You are designing the front half of a robot's screen housing. The datum is the centre of the glass's front face.

The touch module's glass is 335 x 229 with 20 mm corners. The black bed under it is 1 mm larger all round, and together they are 2 thick. A case of 320 x 188 stands 5 mm out of its back. Presses on the glass must go into your part. A camera and a light sensor look out through the glass at (-68, 104) and (-46, 104), needing 10 and 4 mm openings.

The rear half meets yours 24 behind the datum, 345 wide, from 119.5 below to 126.5 above. Its four screws, 2.9 mm tapping, come from behind at (±138, ±105), bearing 22 behind the datum. A camera in a 44 x 20 oval opening sits on top, half in each shell. Six microphones listen: four along the bottom, at ±70 and ±130, and one each side, 67 up. 1,500 a year.

A shell with a ledge, bosses and a curved rim calls for moulding. I take PC-ABS, which is tougher than plain ABS, because people press and knock here. The wall is 2.5 mm.

Glass and bed lie in a recess 2 mm deep, with 1.2 mm of room round the glass and 0.2 round the bed, on a ledge 2.5 mm thick. The ledge's opening, 322 x 190, clears the module's case, which leaves about 7 mm of support at the sides and 20 above and below. Camera and sensor have their holes in the upper strip.

Toward the rear the top rises 8.5 mm to meet the other half. Four 6 mm bosses reach back to its screws, with pilot holes 12 mm deep. They are also cored from the front, under the glass, so that their roots stay thin and do not sink.

The top has half of the camera's oval. The microphone holes, 2.5 mm, are drilled after moulding, which spares the mould side cores.

The part in CadQuery (millimetres):

```python
"""Head front."""

import math
import cadquery as cq

COVER_WALL = 2.5
HEAD_CORNER, HEAD_R, HEAD_BROW = (147, 94), 24, 7
HEAD_SEAM = 24
DISPLAY = (310, 174)
GLASS_T = 2
GLASS_R = 21.5
GLASS_ROOM = 1.2
FACE_CAMERA, FACE_SENSOR = (-68, 104), (-46, 104)
FISHEYE_SEAT = (44, 20)
MICROPHONE_XS, SIDE_MICROPHONE = (-130, -70, 70, 130), (165, 67)
HEAD_SCREW = (138, 105)
TAPPING_PILOT = 2.3


def four(x, y):
    return [(x, y), (-x, y), (-x, -y), (x, -y)]


def hull(h, points, r):
    """The outline at height h and distance r round a rectangle given anticlockwise from its top right corner."""
    (x, top), bottom = points[0], points[2][1]
    q = r * math.sqrt(0.5)
    return (
        cq.Workplane("XY", origin=(0, 0, h))
        .moveTo(x + r, top)
        .threePointArc((x + q, top + q), (x, top + r))
        .lineTo(-x, top + r)
        .threePointArc((-x - q, top + q), (-x - r, top))
        .lineTo(-x - r, bottom)
        .threePointArc((-x - q, bottom - q), (-x, bottom - r))
        .lineTo(x, bottom - r)
        .threePointArc((x + q, bottom - q), (x + r, bottom))
        .close()
        .val()
    )


def taper(*sections):
    """A drafted body through sections (height, points, radius round them)."""
    return cq.Workplane(obj=cq.Solid.makeLoft([hull(*section) for section in sections], True))


def pegs(points, h0, d0, h1, d1):
    """Drafted round bosses or pins, from height h0 to h1."""
    way = cq.Vector(0, 0, 1 if h1 > h0 else -1)
    peg = cq.Solid.makeCone(d0 / 2, d1 / 2, abs(h1 - h0), cq.Vector(0, 0, h0), way)
    return cq.Workplane("XY").pushPoints(points).eachpoint(lambda loc: peg.moved(loc))


HEAD_FACE = four(*HEAD_CORNER)
HEAD_WAIST = [(x, y + HEAD_BROW * (y > 0)) for x, y in HEAD_FACE]
HEAD_SCREWS = four(*HEAD_SCREW)
LEDGE_Z = -GLASS_T - COVER_WALL
BOSS_END = 2 - HEAD_SEAM


def head_front_body(t):
    if t == 0:
        return taper((0, HEAD_FACE, HEAD_R - 1.2), (-1.5, HEAD_FACE, HEAD_R), (-HEAD_SEAM, HEAD_WAIST, HEAD_R + 1.5))
    start = [(x, y + (y > 0) * HEAD_BROW * t / (HEAD_SEAM - 1.5) / 2) for x, y in HEAD_FACE]
    return taper((-GLASS_T - t, start, HEAD_R + 0.2 - t), (-HEAD_SEAM - 0.5, HEAD_WAIST, HEAD_R + 1.5 - t))


def fisheye_seat(low=112, high=140):
    """The oval opening in the top of the head, half in each shell."""
    plane = cq.Plane(origin=(0, low, -HEAD_SEAM), xDir=(1, 0, 0), normal=(0, 1, 0))
    return cq.Workplane(plane).slot2D(*FISHEYE_SEAT).extrude(high - low)


def microphone_holes():
    x, y, z = HEAD_CORNER[0] + HEAD_R + 1, HEAD_CORNER[1] + HEAD_R + 1, -HEAD_SEAM / 2
    holes = (
        cq.Workplane("XZ", origin=(0, -y - 1, z))
        .pushPoints([(u, 0) for u in MICROPHONE_XS])
        .circle(2.5 / 2)
        .extrude(-6)
    )
    for s in (1, -1):
        side = cq.Workplane("YZ", origin=(s * (x + 1), SIDE_MICROPHONE[1], z)).circle(2.5 / 2).extrude(-6 * s)
        holes = holes.add(side)
    return holes


def boss_corings():
    """Keep the roots of the screw bosses thin, under the glass"""
    return pegs(HEAD_SCREWS, BOSS_END + 14, 3.2, 0, 3.6)


def make_head_front():
    glass = taper((-GLASS_T, HEAD_FACE, GLASS_R), (1, HEAD_FACE, GLASS_R + 0.1))
    display = cq.Workplane("XY").rect(
        DISPLAY[0] + 2 * (5 + GLASS_ROOM), DISPLAY[1] + 2 * (7 + GLASS_ROOM)
    ).extrude(LEDGE_Z - 0.5)
    shell = head_front_body(0).cut(head_front_body(COVER_WALL)).cut(glass).cut(display)

    shell = shell.union(pegs(HEAD_SCREWS, LEDGE_Z + 0.5, 6.6, BOSS_END, 6))
    shell = shell.cut(pegs(HEAD_SCREWS, BOSS_END - 0.1, TAPPING_PILOT + 0.1, BOSS_END + 12, TAPPING_PILOT - 0.15))

    camera = cq.Workplane("XY").center(*FACE_CAMERA).circle(10 / 2).extrude(-5)
    sensor = cq.Workplane("XY").center(*FACE_SENSOR).circle(4 / 2).extrude(-5)
    shell = shell.cut(camera).cut(sensor).cut(boss_corings()).cut(fisheye_seat())
    return shell.cut(microphone_holes())


result = make_head_front()
```
